- Backs the clear window over a display in a street cabinet's door, so that a blow on the window goes into the door and not into the display.
- Datum: the display's centre and the door's inner face.
- Window: 126 x 82 mm, 6 thick; its back is 8 mm behind the door.
- View to keep free: 110 x 66 mm.
- Fixing: four M4 studs on 138 x 60 mm, with 8 mm spacers before and behind this part.
- Display: 121 x 76 mm, its glass 13 mm behind the door, on a cushion. The plate that clamps it is 84 mm high and starts 18 mm behind the door.
- The door shuts against an opening 160 mm wide, whose top edge is 48.5 mm above the centre. Another unit begins 72.5 mm below it.
- Door lock: 60 mm to the left of the centre, seen from the front, and 59 mm below it. Its nut comes up to 46 mm below the centre, and its cam, which starts 70 mm to the left, up to 45 mm below.
- Blows: IK10, 20 J.
- Build rate: 1,500 a year.

The window must be held all round without touching the glass behind it. A 2 mm steel plate with an opening of 111 x 67 mm overlaps the window by 7.5 mm on every edge. Its back lies 10 mm behind the door, so 3 mm is left for the cushion in front of the glass.

The plate is 150 mm wide, to reach the four studs beside the window. A flat strip that long would bend under a blow, so the upper and lower edges are folded back into lips, 14 mm deep and 126 mm long. They stiffen the two long sides, where there is no stud in the middle.

With its lips the frame is 90 mm high. It clears the opening's top edge by 3.5 mm, and the display's clamp plate fits between the lips with 1 mm on each side. The lower lip reaches 45 mm below the centre and 63 mm to the left, so it passes 1 mm above the door lock's nut and ends 7 mm short of its cam.

Galvanised sheet needs no further coat inside the cabinet, and laser cutting with two folds needs no special tool.

The model, in OpenSCAD:

```openscad
// Window frame. It backs the window all round, and leads a blow into the door's studs.
// x = y = 0 is the display's centre. z = 0 is the plate's front face, 8 mm behind
// the door's inner face; z points outward, to the window.

$fn = 96;

CLEAR_4 = 4.5;  // clearance hole for M4
SCREEN_VIEW = [110, 66];
WINDOW = [126, 82, 6];
SCREEN_CLAMP = [150, 84, 1.5];
SCREEN_STUD_PITCH = [138, 60];
WINDOW_FRAME_T = 2;
WINDOW_FRAME_LIP = [126, 14];

function corners(pitch) =
    [for (k = [-1, 1], i = [-1, 1]) [i * pitch[0] / 2, k * pitch[1] / 2]];

module rounded_rectangle(size, r) {
    offset(r = r)
        square([size[0] - 2 * r, size[1] - 2 * r], center = true);
}

// Bend and leg on a sheet that lies from z = -t to 0. The bend starts at middle
// and runs outward (degrees); the leg points down and ends at z = tip.
module flange(middle, outward, length, t, tip) {
    centre = -2 * t;
    root = t / 2;  // overlap with the sheet
    translate(middle)
        rotate([0, 0, outward])
            rotate([90, 0, 0])
                linear_extrude(height = length, center = true) {
                    translate([0, centre])
                        intersection() {
                            difference() {
                                circle(r = 2 * t);
                                circle(r = t);
                            }
                            square(2 * t);
                        }
                    translate([t, tip])
                        square([t, centre - tip]);
                    translate([-root, -t])
                        square([root, t]);
                }
}

// Round holes, to be taken from a profile.
module discs(points, d) {
    for (p = points)
        translate(p)
            circle(d = d);
}

lip_l = WINDOW_FRAME_LIP[0];
lip = WINDOW_FRAME_LIP[1];

module frame() {
    translate([0, 0, -WINDOW_FRAME_T])
        linear_extrude(height = WINDOW_FRAME_T)
            difference() {
                rounded_rectangle([SCREEN_CLAMP[0], WINDOW[1]], 5);
                rounded_rectangle([SCREEN_VIEW[0] + 1, SCREEN_VIEW[1] + 1], 2);
                discs(corners(SCREEN_STUD_PITCH), CLEAR_4);
            }
    for (k = [-1, 1])
        flange([0, k * WINDOW[1] / 2, 0], 90 * k, lip_l, WINDOW_FRAME_T, -lip);
}

frame();
```
